Under a spraying drone's body, an eight-sided well holds the power board and needs a removable lid against spray and hose water. Its rim is 149 mm across inside and 156 mm outside, with foam tape between rim and lid. From the centre of the lid's top plane, M3 inserts lie at (±86, 0) and (0, ±86) mm. Cable lugs hang 3.5 mm below that plane. Two 6.5 mm battery leads, already bolted to the board, leave on one side at 22 mm either side of the middle, 4.8 mm down; pump and sensor leads leave opposite. Their slide-in grommets suit a 9.5 mm slot in a 2 mm wall. A battery below limits the depth to 16 mm. Make 3,000 a year.

The lid has to come off while the leads stay bolted, so the four lead openings are notches open to the rim, not holes. The grommets slide into them and lie flush under the foam.

It is moulded in ASA, which bears sun and washing, with the 2 mm wall that the grommets need. The walls lean by 3 degrees so that the core can shut off against the cavity at the notches without a slide.

The pan is 13 mm deep, which clears the lugs and stays off the battery. Four ears, 3 mm thick, reach out to the screws. Water that gets past the foam or condenses inside leaves through four 2.5 mm weep holes in the floor. Inside corners are rounded by 1 mm.

The part in FreeCAD (millimetres):

```python
"""Belly cover."""

import math
import FreeCAD as App
import Part
from FreeCAD import Vector

DRAFT = 1.0
M3_CLEAR = 3.4
COVER_FILLET = 1.0
COVER_APOTHEM, COVER_DEPTH, COVER_WALL, COVER_SCREW_R = 77.3, 13.0, 2.0, 86.0  # leaves 125 over the battery plate, for a pack 116 high
COVER_DRAFT, COVER_EAR, COVER_EAR_T = 3.0, (22.0, 11.0), 3.0  # the mould shuts off on the cover's wall at the grommets' notches
WEEP_D, WEEP_R = 2.5, 70.0
LEAD_Y = (-22.0, 22.0)
LEAD_DROP = 4.8
GROMMET_HOLE = 9.5
X, Z = Vector(1, 0, 0), Vector(0, 0, 1)


def lean(depth, angle):
    return abs(depth) * math.tan(math.radians(angle))


def polar(r, angle, z=0.0):
    return Vector(r * math.cos(math.radians(angle)), r * math.sin(math.radians(angle)), z)


def octagon(apothem, z):
    corners = [polar(apothem / math.cos(math.pi / 8), 22.5 + 45 * k, z) for k in range(8)]
    return Part.makePolygon(corners + corners[:1])


COVER_SCREWS = [polar(COVER_SCREW_R, a) for a in (0, 90, 180, 270)]


def horseshoe(d, start, end):
    """A round about X that runs up to the cover's rim, widening a little."""
    r = d / 2
    left, right = Vector(start, -r, -LEAD_DROP), Vector(start, r, -LEAD_DROP)
    top_right, top_left = Vector(start, r + 0.1, 0), Vector(start, -r - 0.1, 0)
    wire = Part.Wire([
        Part.Arc(left, Vector(start, 0, -LEAD_DROP - r), right).toShape(),
        Part.LineSegment(right, top_right).toShape(),
        Part.LineSegment(top_right, top_left).toShape(),
        Part.LineSegment(top_left, left).toShape(),
    ])
    return Part.Face(wire).extrude(X * (end - start))


def lead_ways():
    """Notches open to the cover's rim, so that it comes off without the leads: two for the main leads, two for pump and sensors."""
    notch = horseshoe(GROMMET_HOLE, COVER_APOTHEM - 4, COVER_APOTHEM + 2)
    return [notch.translated(Vector(0, y, 0)).rotated(Vector(), Z, a) for a in (0, 180) for y in LEAD_Y]


def cover_pan(sink):
    """The cover's outside, or the surface that lies so far inside it, with rounded corners."""
    low = sink - COVER_DEPTH
    bottom = octagon(COVER_APOTHEM - sink - lean(low, COVER_DRAFT), low)
    top = octagon(COVER_APOTHEM - sink, 0)
    pan = Part.makeLoft([bottom, top], True, True)
    return pan.makeFillet(COVER_FILLET + COVER_WALL - sink, [e for e in pan.Edges if e.CenterOfMass.z < -1])


def ear_outline(r, z):
    """A slot along X that ends around the screw."""
    x0, x1 = COVER_SCREW_R - (COVER_EAR[0] - COVER_EAR[1]), COVER_SCREW_R
    a, b, c, d = Vector(x0, -r, z), Vector(x1, -r, z), Vector(x1, r, z), Vector(x0, r, z)
    return Part.Wire([
        Part.LineSegment(a, b).toShape(),
        Part.Arc(b, Vector(x1 + r, 0, z), c).toShape(),
        Part.LineSegment(c, d).toShape(),
        Part.Arc(d, Vector(x0 - r, 0, z), a).toShape(),
    ])


ear_r = COVER_EAR[1] / 2
ear = Part.makeLoft([ear_outline(ear_r - lean(COVER_EAR_T, DRAFT), -COVER_EAR_T), ear_outline(ear_r, 0)], True, True)
cover = cover_pan(0).multiFuse([ear.rotated(Vector(), Z, a) for a in (0, 90, 180, 270)]).removeSplitter()

# the ears' roots, below and at both sides
roots = []
for e in cover.Edges:
    c = e.CenterOfMass
    if -COVER_EAR_T - 0.1 < c.z < -1 and max(abs(c.x), abs(c.y)) < COVER_APOTHEM:
        roots.append(e)
cover = cover.makeFillet(COVER_FILLET, roots)

cover = cover.cut(cover_pan(COVER_WALL))
cover = cover.cut([Part.makeCylinder(M3_CLEAR / 2, COVER_EAR_T, p, -Z) for p in COVER_SCREWS])
cover = cover.cut(lead_ways())
cover = cover.cut([Part.makeCylinder(WEEP_D / 2, COVER_WALL, polar(WEEP_R, a, -COVER_DEPTH), Z) for a in range(0, 360, 90)])

result = cover.removeSplitter()
Part.show(result)
```
